Each front motor pod of our drone needs a lid underneath that also houses a lamp, a radio aerial and a compass. We build 400 a year.

x points outward from the rotor's axis; depths are below the arm's axis. The pod's rim is 66 across at depth 6.5, with M2.5 threads 27 from the axis, at 70 and 140 degrees either side of outward. The motor drive hangs inside, and its sockets reach depth 10.5 at x 8 to 14. Cables arrive from the arm through a 9 mm way at depth 5.5.

The aerial is 50 x 20 x 1 and must stand upright. The compass, 18 x 12 x 5.1, belongs at least 70 deep, away from the supply leads. The lamp's board is 24 x 19 x 1.6 and shines outward through a 17 x 17 lens. Rain will get in, and must get out again. Nothing here may screen radio or disturb a compass.

Radio and compass rule out metal, and a deep hollow fin would need long cores in a mould. At 400 a year the cover is sintered in PA12, with 1.6 mm walls.

The fin reaches depth 94.5. The compass lies in its tip, with the aerial above it: the two take 66 mm of the 83 below the lid. Inside, the fin is 9.8 x 29.8, which leaves room for the compass's plug and for leads beside the 20 mm aerial.

The lamp housing is 28 wide and opens into the lid, so the drive's sockets can dip into it. The lamp board slides into two grooves behind the lens's window.

Three slots, 0.9 x 6 mm, drain the fin's tip and the housing on both sides of the board. Four bosses take the screws, with their heads recessed. A short half-round tunnel meets the cable way. Its end has an open notch, the lowest 3.7 mm of a 9.4 mm hole; the rest of the way lies in the pod's rim.

The tunnel drains through the fin. Its 19 mm bore reaches depth 12.5, below the lid's floor at 9.9; if it ended shut at x -8, short of the fin, it would keep over 2 mm of water, about 0.4 ml. So it runs on to x 0, where it opens into the fin and the water leaves by the tip.

CAD program (CadQuery, mm):

```python
"""Front cover."""

from math import cos, radians, sin, tan
import cadquery as cq

POD_D = 66
DISH_Z = -6.5
COVER_T = 5
SLEEVE_D = 29
COVER_SCREWS = [(27 * cos(radians(a)), 27 * sin(radians(a))) for a in (-140, -70, 70, 140)]
DUCT_Z = -5.5
DUCT_D = 9
FIN_W, FIN_T, FIN_X, FIN_Z, FIN_RAKE = 33, 13, 3.5, -94.5, 7
LAMP_W, LAMP_Z, LENS_W, LENS_H, LENS_Z, LAMP_BOARD_X = 28, -34, 17, 17, -23, 22
BOARD_T = 1.6
LAMP_BOARD_W = 24
CLEAR = {2: 2.4, 2.5: 2.9, 3: 3.4, 4: 4.5}


def block(x0, x1, y0, y1, z0, z1):
    return cq.Workplane(origin=(x0, y0, z0)).box(x1 - x0, y1 - y0, z1 - z0, centered=False)


def rounds(spots, d, low, high, plane="XY"):
    """Round bosses or holes from low to high along the plane's normal."""
    return cq.Workplane(plane).workplane(offset=low).pushPoints(spots).circle(d / 2).extrude(high - low)


MIDDLE = [(0, 0)]
SIDE = "YZ"  # sketch x is y, sketch y is z, the normal is +x

r, low, wall = POD_D / 2, DISH_Z - COVER_T, 1.6


def fin(inset):
    section = cq.Sketch().rect(FIN_T - 2 * inset, FIN_W - 2 * inset).vertices().fillet(3 - inset).reset()
    ends = [section.moved(cq.Location(cq.Vector(FIN_X + (z - low) * tan(radians(FIN_RAKE)), 0, z)))
            for z in (FIN_Z + inset, low + 1 + 2 * inset)]
    return cq.Workplane().placeSketch(*ends).loft(ruled=True)


def lamp(inset, z0, z1):
    return (
        block(FIN_X, r - 1 - inset, inset - LAMP_W / 2, LAMP_W / 2 - inset, z0, z1)
        .edges("|Z and >X").fillet(7 - inset)
    )


cover = (
    rounds(MIDDLE, SLEEVE_D, -r, 0, SIDE)
    .intersect(rounds(MIDDLE, POD_D - 0.4, -SLEEVE_D, DISH_Z))
    .union(rounds(MIDDLE, POD_D, low, DISH_Z).faces("<Z").edges().fillet(3.5))
    .union(fin(0))
    .union(lamp(0, LAMP_Z, low + 2))
    .cut(fin(wall))
    .cut(lamp(wall, LAMP_Z + wall, low + 3))
)
lens = block(r - 6, r + 1, -LENS_W / 2 + 1, LENS_W / 2 - 1, LENS_Z - LENS_H / 2 + 1, LENS_Z + LENS_H / 2 - 1)
cover = cover.cut(lens.edges("|X").fillet(3))

# grooves for the lamp board
for y in (LAMP_BOARD_W / 2 - 1, 1 - LAMP_W / 2):
    cover = cover.union(block(LAMP_BOARD_X - 1.5, LAMP_BOARD_X + BOARD_T + 1.5, y, y + (LAMP_W - LAMP_BOARD_W) / 2, LAMP_Z + 1, low))
cover = cover.cut(block(LAMP_BOARD_X - 0.25, LAMP_BOARD_X + BOARD_T + 0.25, -LAMP_BOARD_W / 2 - 0.3, LAMP_BOARD_W / 2 + 0.3, LAMP_Z + wall, low + 3))

for x, z in ((FIN_X + (FIN_Z - low) * tan(radians(FIN_RAKE)), FIN_Z), (LAMP_BOARD_X - 5, LAMP_Z), (LAMP_BOARD_X + 6, LAMP_Z)):  # drains
    cover = cover.cut(block(x - 0.45, x + 0.45, -3, 3, z - 1, z + wall + 0.5))

cover = (
    cover
    .cut(rounds(MIDDLE, POD_D - 4, low + wall, DISH_Z).faces("<Z").edges().fillet(2))
    .cut(rounds([(0, -3)], 19, -r + 3, 0, SIDE))  # runs on into the fin, so that the tunnel drains
    .cut(rounds([(0, DUCT_Z)], DUCT_D + 0.4, -r - 1, -r + 4, SIDE))
    .union(rounds(COVER_SCREWS, 7.6, low + 1, DISH_Z))
    .cut(rounds(COVER_SCREWS, CLEAR[2.5], low, DISH_Z))
    .cut(rounds(COVER_SCREWS, 5.2, low - 1, low + 1.6))
)

result = cover
```
